- The blunt end of a research robot's arm. It has no hand: it pushes, props and steadies things of up to 2 kg, about 20 N in any direction.
- It fits round a metal hub 49.9 mm across and 10 mm long, which turns with the wrist. The hub has one M4 thread in its side, 5 mm from its upper face.
- The fixed wrist ring ends 0.5 mm above that upper face and must not be touched.
- The tip should reach at least 40 mm past the hub's upper face.
- It meets tables, walls and people's hands, so it must not scratch or have sharp edges. Dry, indoors.
- Laboratories will wear it out or replace it with their own tool, so it must come off easily.
- 80 a year.

A part that rubs on tables and hands, and is replaced when worn, suits acetal: it slides, does not scratch paint, and turns cleanly from bar. White acetal needs no finish.

The stub is a plain cup, 60 mm outside and 43.5 mm long. Its 50 mm bore slips over the hub with 0.1 mm of play, and the hub's full 10 mm keeps it straight. The wall is 5 mm thick round the hub and 8 mm beyond it, and the end 4 mm, ample for 20 N.

One M4 screw through a 4.5 mm hole, 5 mm from the rim, holds it. On a plain hole, the head of a button screw stands 2.2 mm out of the side, where its steel can scratch a table's edge or catch a hand. The hole therefore has a counterbore 8 mm wide and 2.5 mm deep, which sinks the head by 0.3 mm, and the screw is an M4 x 8. The counterbore's mouth is broken with a deburring blade.

With the bore taking the side load, the screw stops the cup from turning or dropping off. A shoulder in the bore takes the push along the arm. A pull of 20 N on the 4 x 2.5 mm of acetal left under the head is 2 MPa, which is little. A laboratory can change the cup with one key.

The rim lies level with the hub's upper face, 0.5 mm from the wrist. With a straight bore, a push can close this gap once the acetal has crept and the screw grips less. The cup then slides by the 0.25 mm of room that the screw has in its hole. As the screw holds one side only, the cup also rocks by its 0.1 mm of play over the hub's 10 mm, which is 0.6 mm across the rim. The side away from the screw can thus rise 0.85 mm, and rubs on the wrist ring. The bore therefore has a shoulder under the hub: it is 50 mm wide for the first 10 mm, and 44 mm from there on. A push then lifts the rim by less than 0.1 mm. The tip has a 1.5 mm chamfer. The rim's outer edge, which would be sharp to a hand, has one of 0.3 mm. Bore and outside are turned, and the hole is drilled and counterbored in a jig.

CAD program (build123d, mm):

```python
"""End stub. z = 0 is at the height of the elbow's axis: the hub's upper face lies at z = -202.5, and the tip points to -z."""

import math
from build123d import *

FOREARM = 246
GAP = 0.5  # between links that turn on each other
CLEAR = {2: 2.4, 2.5: 2.9, 3: 3.4, 4: 4.5, 5: 5.5, 6: 6.6}
FOREARM_END = 202
STUB_D, STUB_BORE, STUB_HUB = 60, 50, 10
STUB_ROOM = 44  # the bore beyond the hub: the step is a shoulder that takes the push along the arm
STUB_SINK = (8, 2.5)  # counterbore for the head of an M4 x 8 button screw; its mouth is deburred by hand
UNDER = (Align.CENTER, Align.CENTER, Align.MAX)
CUT = Mode.SUBTRACT
X, Y, Z = Vector(1, 0, 0), Vector(0, 1, 0), Vector(0, 0, 1)


def spot(origin, z=Z, x=None):
    """A place: z points out of the face."""
    return Location(Plane(origin, x_dir=x or (X if abs(Vector(z).X) < 0.9 else Y), z_dir=z))


def face_of(corners):
    """A polygon. A third number rounds its corner, or chamfers it if negative."""
    points, runs = [Vector(c[0], c[1]) for c in corners], []
    for k, c in enumerate(corners):
        p, size = points[k], c[2] if len(c) > 2 else 0
        back, on = (points[k - 1] - p).normalized(), (points[(k + 1) % len(points)] - p).normalized()
        half = math.radians(back.get_angle(on)) / 2
        reach = size / math.tan(half) if size > 0 else -size
        crown = p + (back + on).normalized() * (size / math.sin(half) - size) if size > 0 else None
        runs.append((p + back * reach, crown, p + on * reach))
    edges = []
    for (a, crown, b), after in zip(runs, runs[1:] + runs[:1]):
        if (a - b).length > 1e-6:
            edges.append(Edge.make_line(a, b) if crown is None else Edge.make_three_point_arc(a, crown, b))
        if (b - after[0]).length > 1e-6:
            edges.append(Edge.make_line(b, after[0]))
    face = Face(Wire(edges))
    return face if face.normal_at().Z > 0 else -face


def turned(*corners):
    """Adds a body of revolution about z, from its corners (radius, z)."""
    add(Solid.revolve(Plane.XZ * face_of(corners), 360, Axis.Z))


def drill(places, d, depth):
    with Locations(*places):
        Cylinder(d / 2, depth, align=UNDER, mode=CUT)


def radial(d, z, angles):
    """Places round a tube, by their angle from the front."""
    return [Rot(0, 0, a) * spot((0, -d / 2, z), -Y) for a in angles]


STUB_TOP = -FOREARM_END - GAP

with BuildPart() as stub:
    turned((STUB_BORE / 2, STUB_TOP, -0.5), (STUB_D / 2, STUB_TOP, -0.3), (STUB_D / 2, -FOREARM, -1.5), (0, -FOREARM), (0, 4 - FOREARM), (STUB_ROOM / 2, 4 - FOREARM),
           (STUB_ROOM / 2, STUB_TOP - STUB_HUB), (STUB_BORE / 2, STUB_TOP - STUB_HUB))
    drill(radial(STUB_D, STUB_TOP - STUB_HUB / 2, (180,)), CLEAR[4], 7)
    drill(radial(STUB_D, STUB_TOP - STUB_HUB / 2, (180,)), *STUB_SINK)

result = stub.part
```
